A steered wheel turns ±90° on a toothed ring. Past that a switch must trip, then a hard stop must hold. One small block does all these jobs: two sit on the ring at ±114°, and one under the fixed plate above at 0°. There are two such wheels.

- The ring's flat top runs from radius 173 to 218; blocks are centred at 203. The fixed plate is 21 above it.
- Switches at ±14°, also at radius 203, 18 across, face 18 above the ring. They sense steel within 5 mm and must not see the bare ring.
- Switch trips at 92°, stop meets at 97°.
- The motor can push with 1,900 Nm.
- Two M8 countersunk screws each.
- 72 a year.

Height comes first. At 15 mm the block passes 3 mm under a switch that stands 18 above the ring. The same 15 mm, hung from the plate 21 above, overlaps it by 9 and leaves 6 of air at both faces. So one shape serves as cam and as stop.

The length of 56 mm sets both angles. Half of it, 28 mm at radius 203, is 8°, which brings the cam's edge under the switch at 92°. Two blocks touch at their inner corners 17° apart, at 97°. A width of 25 covers the 18 mm switch and stays inside the tooth roots.

Stalled, the motor pushes with 1,900/0.193 = 9.8 kN on an edge 9 mm high, which may bruise a little. The two screws, 30 apart and sunk flush, share it. Sawn S355 bar, drilled and countersunk, is enough.

CAD program (FreeCAD, mm):

```python
"""Stop cam. The origin is the middle of its seat, at radius 203; x points away from the ring's centre, y along the ring, z from the seat to the screw heads."""

import math

import FreeCAD as App
import Part
from FreeCAD import Vector

CLEAR = {3: 3.4, 4: 4.5, 5: 5.5, 6: 6.6, 8: 9, 10: 11, 12: 13.5, 16: 17.5, 18: 18.5, 20: 22, 24: 26}  # ISO 273, medium; close for the M18 switch

SUNK_HEAD = 17.9  # M8, ISO 10642
CAM_L, CAM_W, CAM_H, CAM_SCREWS = 56, 25, 15, [(0, -15), (0, 15)]


def make_stop_cam():
    cam = Part.makeBox(CAM_W, CAM_L, CAM_H, Vector(-CAM_W / 2, -CAM_L / 2, 0))
    hole_r = CLEAR[8] / 2
    sink_r = SUNK_HEAD / 2 + 0.3
    sink_depth = (sink_r - hole_r) / math.tan(math.radians(90 / 2))
    for x, y in CAM_SCREWS:
        cam = cam.cut(Part.makeCylinder(hole_r, CAM_H + 2, Vector(x, y, -1)))
        cam = cam.cut(Part.makeCone(hole_r, sink_r, sink_depth, Vector(x, y, CAM_H - sink_depth)))
    return cam


result = make_stop_cam()
Part.show(result)
```
